When the lid of our laser instrument opens, a magnet moves away from a reed switch and the lasers go off. Design the post that holds the switch; 600 a year.

Datum: deck surface, z = 0; x forward, y right.

- Deck: M4 threads at (-5,±18.5), screws put in from above with 9 mm washers.
- Magnet, lid shut: disc 12 mm across, its face at x = 27, centred at y = -15, z = 58.
- Switch: sleeve 6 x 25 mm, upright, with leads from its lower end that have to leave toward the rear. It closes within 15 mm of the magnet.
- Front panel, non-magnetic: inner face at x = 23.7.
- A detector's corner and leads: keep a 42 mm cylinder round (-16,0) free above z = 15.
- An optical plate's edge at y = 25.5.

The switch must not shift when its leads are pulled. The room is dry, 15 to 35 °C.

The post puts the switch as close to the magnet as the front panel allows. Its front face is at x = 22, 1.7 short of the panel, and the switch's hole is centred at x = 17, y = -15. That leaves 2 mm of wall in front and 7 mm between switch and magnet, less than half the permitted 15.

ABS doesn't disturb the magnet's field, and the switch can be bonded in it. At this number the post is milled from block.

It is 60 high, so the switch's top end is level with the magnet. The 6.1 mm hole goes 36 deep, past the 25 mm sleeve, and meets a 4 mm cross hole at z = 29 through which the leads leave rearward. The bond holds the switch when they are pulled.

A 44 mm round hollow down the back clears the detector. Below it a foot 6 thick runs back to x = -11 and takes both screws, 37 mm apart.

The model, in OpenSCAD:

```openscad
// Interlock post.

$fn = 96;

TOWER_L = 22;
TOWER_H = 60;
TOWER_FOOT = 6;
REED = [17, -15];
REED_DEEP = 36;
TOWER_HOLES = [[-5, -18.5], [-5, 18.5]];
REED_OUTLET = [0, REED[1], TOWER_H - 31];
eps = 0.01;

module block(x0, x1, y0, y1, z0, z1) {
    translate([x0, y0, z0])
        cube([x1 - x0, y1 - y0, z1 - z0]);
}

module bores(d, places, deep = 12) {
    for (place = places)
        translate(place)
            cylinder(d = d, h = 2 * deep, center = true);
}

// A blind hole that ends in the drill's point.
module drilled(d, deep) {
    rotate_extrude()
        polygon([[0, eps], [d / 2, eps], [d / 2, -deep], [0, -deep - 0.3 * d]]);
}

difference() {
    union() {
        difference() {
            block(0, TOWER_L, -23.5, 23.5, 0, TOWER_H);
            bores(44, [[-16, 0]], TOWER_H + eps);  // room for the detector's leads
        }
        block(-11, TOWER_L, -23.5, 23.5, 0, TOWER_FOOT);
    }
    bores(4.5, TOWER_HOLES);
    translate([REED[0], REED[1], TOWER_H])
        drilled(6.1, REED_DEEP);
    translate(REED_OUTLET)  // way out for the leads
        rotate([0, -90, 0])
            drilled(4, REED[0]);
}
```
